Inside the hinged guide of a tape feeder, this piece presses 8 mm carrier tape onto its deck just behind the pickup, with 1 to 2.5 N on tapes 0.25 to 1.1 mm thick. Measure from the guide's pivot, forward and up. The deck is 13.5 mm up, the underside of the guide's steel roof 15.6 mm up; the roof is flat over 6.9 mm of width and begins 12 mm forward. From 93 mm forward it slopes down at 27 degrees as a nose. The pickup is 57 mm forward and the sprocket's axis 75 mm. The sprocket's pins are 0.8 mm thick, run 2.25 mm to the near side of the tape's middle and rise 1.8 mm above the deck on a 21.8 mm radius. The pocket's centre is 1.25 mm to the far side, under a 5.4 mm film that must fold back there. The yearly need is 40,000, indoors, with tape rubbing constantly.

A spring this shallow has to be a leaf. It is 0.3 mm C45 strip, stamped and bent soft, welded under the roof and hardened with the guide. From its root to the heel that presses the tape is 29.5 mm, so 2.5 N bends the 6.8 mm wide root to at most 74/0.102 = 720 MPa. Soft strip would yield; hardened strip does not.

The program draws the leaf free, with its preload bent in. Shaped as it lies on the bare deck, it would miss its force: at 0.4 N/mm from root to heel, it would press 0.25 mm tape with only 0.1 N, or 0.2 N with the nose holding its tip down. So the knee 30 mm forward of the pivot is bent 6 degrees further down before hardening. The free heel lies 22.5 x tan 6° = 2.4 mm lower, and with the nose's help it presses 0.25 mm tape with 1.2 N and 1.1 mm tape with 2 N.

The root is 6.8 mm wide to lie between the bends of the roof. Toward the heel the leaf widens to 8 mm and covers the whole tape. The heel is 4.5 mm behind the pocket's centre.

The pins cross the deck's plane 8.7 mm each side of the sprocket's axis, so their slot is 20 mm long; at 1.4 mm wide it clears them by 0.3 mm a side. The pickup window is 5 mm long and open at the far edge. Its rear edge is where the film folds back. Slot and window are turned down with the leaf's front, and come to these places when the leaf is pressed flat.

CAD program (build123d, mm):

```python
"""Presser leaf. Welded under the guide's roof, with its tip under the guide's nose. Its heel presses the tape on the deck just behind the pickup.
The origin is on the guide's pivot, in the tape's middle; x runs backward, so forward is -x. Drawn free: its knee is bent 6 degrees further down than on the bare deck."""

import math
from build123d import *

LANE = 5.25  # half the lane pitch
TAPE_W, HOLE_PITCH, HOLE_EDGE, HOLE_TO_POCKET, FILM_W = 8, 4, 1.75, 3.5, 5.4
HOLE_Y = HOLE_EDGE - TAPE_W / 2  # from the lane's middle
POCKET_Y = HOLE_Y + HOLE_TO_POCKET
DECK = 104.5


def polar(centre, radius, angle, aside=0):
    """The place at a radius and angle from a centre, and `aside` to the left of that ray."""
    c, s = math.cos(math.radians(angle)), math.sin(math.radians(angle))
    return (centre[0] + radius * c - aside * s, centre[1] + radius * s + aside * c)


def box(x0, x1, y0, y1, *radius):
    return [(x0, y0, *radius), (x1, y0, *radius), (x1, y1, *radius), (x0, y1, *radius)]


def mirrored(corners):
    """An outline from its half on one side of the x axis."""
    return corners + [(x, -y, *radius) for x, y, *radius in corners[::-1]]


SPROCKET = (-1, 84.5)
GUIDE = (74, 91)
GUIDE_T = 0.5
GUIDE_TOP = 107.1
PICKUP_X, PICKUP_L = SPROCKET[0] + 4.5 * HOLE_PITCH, 5  # a pocket lies midway between two holes
PICKUP_Y, PIN_SLOT_W = POCKET_Y - FILM_W / 2 - 0.1, 1.4
PRESSER_T, PRESSER_TIP_GAP, PRESSER_BEND, PRESSER_SLOT_L = 0.3, 0.1, 2, 20
PRESSER_X, PRESSER_RAMP_X, PRESSER_ROOT_W = (-21.8, 61), (21.5, 51), 6.8
PRESSER_KNEE, PRESSER_SET = (44, 106), 6  # free, the knee is bent so many degrees further: the heel presses 0.25 tape with 1.2 N, and 1.1 tape with 2 N
PRESSER_LOW, PRESSER_HIGH = DECK + PRESSER_T / 2, GUIDE_TOP - GUIDE_T - PRESSER_T / 2
PRESSER = [(PRESSER_X[0], PRESSER_LOW + PRESSER_TIP_GAP), (PRESSER_RAMP_X[0], PRESSER_LOW), PRESSER_KNEE, (PRESSER_RAMP_X[1], PRESSER_HIGH), (PRESSER_X[1], PRESSER_HIGH)]  # as it lies on the bare deck


def outline(corners):
    """A face in XY, facing +Z, through corners (x, y) or (x, y, radius)."""
    points = [Vector(c[0], c[1]) for c in corners]
    turns = []
    for k, (p, corner) in enumerate(zip(points, corners)):
        a, b = (points[k - 1] - p).normalized(), (points[(k + 1) % len(points)] - p).normalized()
        if len(corner) == 2:
            turns.append([p])
            continue
        half = math.acos(a.dot(b)) / 2
        run = corner[2] / math.tan(half)
        turns.append([p + a * run, p + (a + b).normalized() * corner[2] * (1 / math.sin(half) - 1), p + b * run])
    return joined(turns)


def joined(turns):
    """A face in XY, facing +Z, from single points and three-point arcs with straight lines between them."""
    edges = []
    for turn, following in zip(turns, turns[1:] + turns[:1]):
        if len(turn) == 3:
            edges.append(Edge.make_three_point_arc(*turn))
        if Vector(turn[-1]) != Vector(following[0]):
            edges.append(Edge.make_line(turn[-1], following[0]))
    face = Face(Wire(edges))
    return face if face.normal_at().Z > 0 else joined([turn[::-1] for turn in turns[::-1]])


def strip(path, t, r):
    """The corners of a strip t thick along a middle line, with inside radius r at its bends."""
    points = [Vector(*p) for p in path]
    ways = [(b - a).normalized() for a, b in zip(points, points[1:])]
    sides = {1: [], -1: []}
    for p, a, b in zip(points, ways[:1] + ways, ways + ways[-1:]):
        mitre = Vector(-a.Y - b.Y, a.X + b.X) * (t / 2 / (1 + a.dot(b)))
        turn = a.cross(b).Z
        for s, corners in sides.items():
            q = p + mitre * s
            corners.append((q.X, q.Y) if abs(turn) < 1e-6 else (q.X, q.Y, r if turn * s > 0 else r + t))
    return sides[-1] + sides[1][::-1]


def about(origin, corners):
    """Side-view places, measured from a piece's own origin."""
    return [(c[0] - origin[0], c[1] - origin[1], *c[2:]) for c in corners]


def facing(y, way=1, place=(0, 0), angle=0):
    """The plane at y whose normal is +y or -y, with its x axis at an angle in the side view."""
    c, s = polar((0, 0), 1, angle)
    return Plane((place[0], y, place[1]), x_dir=(c, 0, s), z_dir=(0, way, 0))


def profile(corners, y):
    """A side-view outline at y, facing +y."""
    return facing(y) * outline([(c[0], -c[1], *c[2:]) for c in corners])


def plan(corners, z):
    return Plane.XY.offset(z) * outline(corners)


def pin_slot(length, z):
    """The sprocket pins' way through the guide or its leaf, in plan about the guide's pivot."""
    x = SPROCKET[0] - GUIDE[0]
    return plan(box(x - length / 2, x + length / 2, HOLE_Y - PIN_SLOT_W / 2, HOLE_Y + PIN_SLOT_W / 2, 0.5), z)


*front, knee, (root, _), (end, _) = path = about(GUIDE, PRESSER)
# free, the front is turned down about the knee, and its slot and window with it
(tip, _), (heel, _) = path[:2] = [polar(knee, x - knee[0], PRESSER_SET, z - knee[1]) for x, z in front]
set_down = Pos(knee[0], 0, knee[1]) * Rot(0, -PRESSER_SET, 0) * Pos(-knee[0], 0, -knee[1])
pickup, high = PICKUP_X - GUIDE[0], GUIDE_TOP - GUIDE[1]
edge = [(tip, TAPE_W / 2, 1), (heel + 3, TAPE_W / 2), (root - 3, PRESSER_ROOT_W / 2), (end, PRESSER_ROOT_W / 2, 0.5)]
with BuildPart() as leaf:
    extrude(profile(strip(path, PRESSER_T, PRESSER_BEND), -LANE), 2 * LANE)
    extrude(outline(mirrored(edge)), high, mode=Mode.INTERSECT)
    extrude(set_down * pin_slot(PRESSER_SLOT_L, 0), high, mode=Mode.SUBTRACT)
    # pickup window; the film folds back over its rear edge
    extrude(set_down * outline(box(pickup - PICKUP_L / 2, pickup + PICKUP_L / 2, PICKUP_Y, TAPE_W, 0.3)), high, mode=Mode.SUBTRACT)

result = leaf.part
```
